- Five of these sit side by side on the forearm piece of a prosthetic hand, and each sets the tension of one finger cord.
- It slides in a square channel of 5.5 mm, 24 mm long and open at the front. Datum: the channel's closed rear end.
- A tapping screw, 2.5 x 25 mm, comes through the 3 mm rear wall on the channel's centreline, so 22 mm of it stand inside. Turning it must move the pin, which can't be allowed to rotate.
- The front end must stay clear of the channel, from 6 mm out to 21 mm out.
- A braided cord of 0.7 mm is tied to the front end, with its knot under the nose, 3.2 mm below the pin's centreline. It pulls forward and 6 to 10° down: up to 68 N as a rule, 340 N if one digit takes all.
- The fitter ties and reties the cord by hand.
- Needed: 250 a year.

The square channel settles the section: 5 x 5 mm, with 0.25 mm of play all round, so the pin slides but can't turn. At 30 mm long it fills the channel and still stands 6 mm out when fully drawn back.

I cut it from 5 mm square aluminium bar, 6060-T66, because a pin printed in PLA would fail at the eye under the worst pull. Bore and eye are then drilled in a jig, because both must run true.

The bore is 2.5 mm wide and 24 deep, and tapped M3 for 22 mm with a thin-shanked tap, which takes the 22 mm of screw with room at its end. The 2.5 mm tapping screw can't cut so long a thread in aluminium. I therefore ask the forearm piece's designer for an M3 x 25 pan head machine screw in its place, and for a 3.2 mm hole in the rear wall instead of 2.9. This screw turns more freely than one that cuts its way into plastic, so it needs a nylon patch near its end to keep the setting. With the pin 21 mm out, 7 mm of screw are still in it, and at least 6 mm of full thread hold: 340 / (π × 3 × 6) = 6 MPa.

The eye is 1.6 mm, 3 mm from the front. Beside it (5 - 1.6) × 5 = 17 mm² remain, so the worst pull gives 20 MPa of tension. The knot under the nose adds bending: at the eye its lever is 3.2 - 3.7 × tan 8° = 2.7 mm, and 340 × 2.7 / (3.4 × 5² / 6) = 65 MPa. Together that is 85 MPa. PLA bears about 50, so a printed pin would hold the usual 68 N, at 17 MPa, but not the worst pull. The aluminium yields at about 150 MPa, 1.8 times what the worst pull gives. A pin must still be tested at 340 N. Both mouths of the eye are countersunk to 2.2 mm, the pin's edges are rounded by 0.3, and all of them are polished free of burrs, so that the cord doesn't chafe.

The model, in CadQuery:

```python
"""Tensioner pin. Its eye end lies at the origin, the end that takes the screw toward -x."""

import math
import cadquery as cq

PIN = 5
PIN_L = 30
PIN_EYE_D, PIN_EYE_SINK, PIN_EYE_AT, PIN_R = 1.6, 2.2, 3, 0.3  # the eye is countersunk at both ends, for the cord
PIN_BORE, PIN_BORE_L = 2.5, 24  # tapped M3 for 22, in aluminium

pin = (
    cq.Workplane("XY", origin=(-PIN_L, 0, 0))
    .box(PIN_L, PIN, PIN, centered=(False, True, True))
    .edges()
    .fillet(PIN_R)
    .faces(">Z")
    .workplane(origin=(-PIN_EYE_AT, 0, 0))
    .hole(PIN_EYE_D)
    .edges("%CIRCLE")
    .filter(lambda e: math.isclose(e.radius(), PIN_EYE_D / 2))
    .chamfer((PIN_EYE_SINK - PIN_EYE_D) / 2)
    .faces("<X")
    .workplane(origin=(0, 0, 0))
    .hole(PIN_BORE, PIN_BORE_L)
)

result = pin
```
